A water inlet passes through a round hole in a pool's wall and is clamped there by a large nut. Design the seal. Three are used per pool: between the inlet's flange and the liner, between liner and wall, and between wall and nut. That makes 24,000 a year.

All from the hole's axis: the wall's hole is 49 mm in diameter. The inlet has a 48.5 mm collar, 4 mm long from its flange, and a 47.8 mm thread beyond it. Flange and nut are both 80 mm across, flat, and each has a ridge 0.5 mm high on a 62 mm circle. The liner should lie 2.5 mm off the wall here.

The water stands up to 570 mm above the axis, 5.6 kPa, and is chlorinated. The wall is thin steel curved to a radius of 3200 mm.

A flat ring of EPDM does for all three places, cut with a steel-rule die. EPDM stands chlorinated water and is soft enough to follow the wall's slight curve.

The thickness is 2.5 mm, which is the space wanted between liner and wall. The 0.5 mm ridges then bite 20% into the two rings they touch, enough to seal 5.6 kPa. After that the broad faces seat and stop the nut from crushing the rubber.

The outside is 80 mm, the full width of flange and nut. The bore is 49 mm like the wall's hole. The 48.5 mm collar centres the two inner rings with 0.25 mm all round, and the thread centres the outer one with 0.6 mm. Each ring is 15.5 mm wide, and the ridge lands near the middle of that.

The ring between liner and wall meets no ridge. It only backs the film and is hardly squeezed; the seal is made by the ring between flange and liner. The ring under the nut cushions the wall and evens the clamping, but it is no second barrier: water that got past the first ring would run out along the nut's parallel thread.

The model, in FreeCAD:

```python
"""Return gasket."""

import FreeCAD as App
import Part
from FreeCAD import Vector

R = 3200
STUD_BAR_T = 2
FILM = 0.5
STAND_OFF = STUD_BAR_T + FILM
FLANGE = 190
RETURN_HOLE = 49
RETURN_D = 80
RING_T = STAND_OFF


def barrel(z):
    """All that lies inside the wall's curve, taken z further out."""
    return Part.makeCylinder(R + z, 2 * FLANGE, Vector(0, -FLANGE, -R), Vector(0, 1, 0))


def gasket(outline, t):
    """Flat rubber at its free thickness, as it lies curved on the wall."""
    blank = outline.translated(Vector(0, 0, -2 * t)).extrude(Vector(0, 0, 4 * t))
    return blank.common(barrel(t)).cut(barrel(0))


outline = Part.makeFace(
    [Part.Wire(Part.makeCircle(RETURN_D / 2)), Part.Wire(Part.makeCircle(RETURN_HOLE / 2))],
    "Part::FaceMakerBullseye",
)

result = gasket(outline, RING_T)
Part.show(result)
```
